Half of a machine's sloping console has no controls and must be closed, yet stay free for a customer's later switches. From the middle of that half, a steel frame plate behind has a window reaching ±117.75 mm across and ±83.5 mm along the slope, with M4 threads at (±124.75, ±89.5). A post stands at −136.75 across and the neighbouring panel begins at +136.75; along the slope there is room from −103 to +108. A hand may press on the middle with 100 N. The console is indoors and in full view, and 12 panels are needed a year.

This is a cover that someone may later cut holes in, so I want a sheet that drills easily and does not rust at a fresh edge: 2 mm aluminium, laser-cut, tumbled to take off the sharp edges, and powder-coated.

It measures 271.5 × 199 mm. That leaves a joint of 1 mm to the post and to the next panel, and laps the frame by 18 mm at the sides and 16 mm at top and bottom. Corners are rounded to 2 mm. The four holes are 4.5 mm, which lets the panel be shifted until its joints look even.

Pressed with 100 N, a plate supported round the 167 mm high window gives about 0.16 × 100 × 167² / (70,000 × 2³) = 0.8 mm. No fold or rib is needed.

The model, in FreeCAD:

```python
"""Blank panel.

x runs across from the panel's middle, y up the slope from its foot, so the middle lies at y = 103.5. The outer face is z = 0.
"""

import FreeCAD as App
import Part
from FreeCAD import Vector


def grid(us, vs):
    """All pairs; a single number stands for plus and minus itself."""
    both = lambda v: (-v, v) if isinstance(v, (int, float)) else v
    return [(u, v) for u in both(us) for v in both(vs)]


CLEAR = {3: 3.4, 4: 4.5, 5: 5.5, 6: 6.6, 8: 9, 10: 11, 12: 13}
TUBE = 30
CAB_W = 606
SPAN_X = CAB_W - 2 * TUBE
GAP = 1
CONSOLE_T, CONSOLE_V = 2, (4, 203)  # v runs up the slope from its foot
CONSOLE_W = SPAN_X / 2 - 1.5 * GAP
CONSOLE_SCREWS = grid(CONSOLE_W / 2 - 11, (CONSOLE_V[0] + 10, CONSOLE_V[1] - 10))


def block(xs, ys, zs, r=0):
    """A box; each size is (from, to) or a width about zero."""
    spans = [(-v / 2, v / 2) if isinstance(v, (int, float)) else sorted(v) for v in (xs, ys, zs)]
    box = Part.makeBox(*(b - a for a, b in spans), Vector(*(a for a, _ in spans)))
    if r:
        upright = [e for e in box.Edges if abs(e.tangentAt(e.FirstParameter).z) > 0.99]
        box = box.makeFillet(r, upright)
    return box


def pierce(shape, d, spots, t=25):
    """Holes through sheet that lies at z = 0."""
    return shape.cut([Part.makeCylinder(d / 2, 2 * t, Vector(u, v, -t)) for u, v in spots])


part = block(CONSOLE_W, CONSOLE_V, (-CONSOLE_T, 0), r=2)
part = pierce(part, CLEAR[4], CONSOLE_SCREWS)

result = part
Part.show(result)
```
